The rating and hot-surface warning of a flexible cabinet heater need a carrier on its front face. The printed field must be at least 50 x 75 mm, upright.

The carrier lies on a flat silicone sheet, 200 mm wide, and is bonded to it in the same hot pressing that cures the heater, at about 170 °C. Measured from the middle of the sheet's top edge, the upper fixings are at x ±90 mm, 10 mm down, with screw washers up to 18 mm across; stay clear of them.

In use the surface may approach 160 °C, and about 1,000 W/m² passes out through the carrier. It must not trap that heat, peel, or stiffen the heater, which is bent to a 100 mm radius during fitting. Air can be damp and as cold as -40 °C. We build 20,000 heaters a year with one carrier each.

A plastic label with ordinary adhesive would be at risk at 160 °C and in the press. Silicone stands both, bonds to the sheet below as it cures, and bends with it, so the carrier is a thin patch of glass-reinforced silicone.

It measures 57 x 85 mm, which leaves 3.5 mm beside the printed field and 5 mm above and below it. Centred across the sheet's width, it stays far inside the washers.

At 0.5 mm thick it hardly holds back the heat: 1,000 W/m² x 0.0005 m / 0.25 W/mK = 2 K.

The patch is a plain rectangle, cut from the roll with a steel-rule die. Its corners have a 0.5 mm radius, about the tightest that the rule can be bent to.

The part in CadQuery (millimetres):

```python
"""Label patch, Y up the sheet and Z out of its front face.

The origin is the middle of the patch's lower edge, on the bonded face,
103 mm below the middle of the sheet's top edge.
"""

import cadquery as cq

LABEL_W = 57
LABEL_H = 85
LABEL_T = 0.5
RULE_R = 0.5  # least corner of a steel rule

result = (
    cq.Workplane("XY")
    .box(LABEL_W, LABEL_H, LABEL_T, centered=(True, False, False))
    .edges("|Z")
    .fillet(RULE_R)
)
```
